A garlic press of about 350 g hangs from a kitchen rail by an eye at the end of its handle.

- The eye must pass a rail hook of 5 mm rod easily.
- It is fixed in the handle's end cap by two parallel legs in 3.1 mm holes, 10 mm apart. The cap's floor is 1.5 mm thick and the legs are welded behind it.
- There is free room behind the floor for the weld and the leg ends.
- It may project up to 45 mm from the cap's outer face.
- It is handled wet and goes in the dishwasher, so it must have no sharp ends outside.
- 100,000 are needed each year.

The holes fix the wire at 3 mm. Stainless steel 304 wire, bent on a wire former, makes the eye in one piece with both cut ends hidden in the cap.

Each leg has 6 mm of straight wire: 1.5 mm outside the cap and 4.5 mm inside. That passes the floor and leaves 3 mm for the weld.

From legs only 10 mm apart the sides splay outward at 26°, then turn into a crown of 15 mm radius on the wire's centre line. This opens the eye to 19.5 mm inside, nearly four times the hook. The tight bends have a 4.5 mm centre-line radius, so their inner radius equals the wire's thickness. The loop ends about 25 mm beyond the cap.

The model, in OpenSCAD:

```openscad
// Hanging loop. The cap's outer face is at x = -1.5, and the loop points to +X.

$fn = 96;
eps = 0.01;

WIRE_D = 3;
// straight legs: distance from the centre line, and length, of which 4.5 is inside the cap
LEG_Y = 5;
LEG_L = 6;
SPLAY_ANGLE = 26;
TURN_ANGLE = 76;
WIRE_BEND_R = 4.5;
CROWN_ANGLE = 2 * (90 + SPLAY_ANGLE - TURN_ANGLE);
CROWN_R = 15;
SPLAY_L = ((CROWN_R - WIRE_BEND_R) * sin(CROWN_ANGLE / 2) + WIRE_BEND_R * (2 * cos(SPLAY_ANGLE) - 1) - LEG_Y) / sin(SPLAY_ANGLE);

// steps in x and y along one half of the loop
splay_x = WIRE_BEND_R * sin(SPLAY_ANGLE);
splay_y = WIRE_BEND_R * (1 - cos(SPLAY_ANGLE));
side_x = SPLAY_L * cos(SPLAY_ANGLE);
turn_x = WIRE_BEND_R * (sin(SPLAY_ANGLE) + cos(CROWN_ANGLE / 2));

// centre of the crown's arc, on the centre line
crown_x = splay_x + side_x + turn_x - CROWN_R * cos(CROWN_ANGLE / 2);
crown_overlap = 0.05; // degrees, at each end of the crown

// straight wire from the origin along +X
module straight(length) {
    rotate([0, 90, 0])
        cylinder(d = WIRE_D, h = length);
}

// wire bent about the origin, counterclockwise from the angle start
module bend(r, start, angle) {
    rotate(start)
        rotate_extrude(angle = angle)
            translate([r, 0])
                circle(d = WIRE_D);
}

// leg, splay, side and turn on the +Y side
module half_loop() {
    translate([-LEG_L, LEG_Y, 0])
        straight(LEG_L + eps);

    translate([0, LEG_Y + WIRE_BEND_R, 0])
        bend(WIRE_BEND_R, -90, SPLAY_ANGLE);

    translate([splay_x, LEG_Y + splay_y, 0])
        rotate(SPLAY_ANGLE)
            translate([-eps, 0, 0])
                straight(SPLAY_L + 2 * eps);

    translate([crown_x, 0, 0])
        rotate(CROWN_ANGLE / 2)
            translate([CROWN_R - WIRE_BEND_R, 0, 0])
                bend(WIRE_BEND_R, 0, TURN_ANGLE);
}

module loop() {
    half_loop();
    mirror([0, 1, 0])
        half_loop();

    translate([crown_x, 0, 0])
        bend(CROWN_R, -CROWN_ANGLE / 2 - crown_overlap, CROWN_ANGLE + 2 * crown_overlap);
}

loop();
```
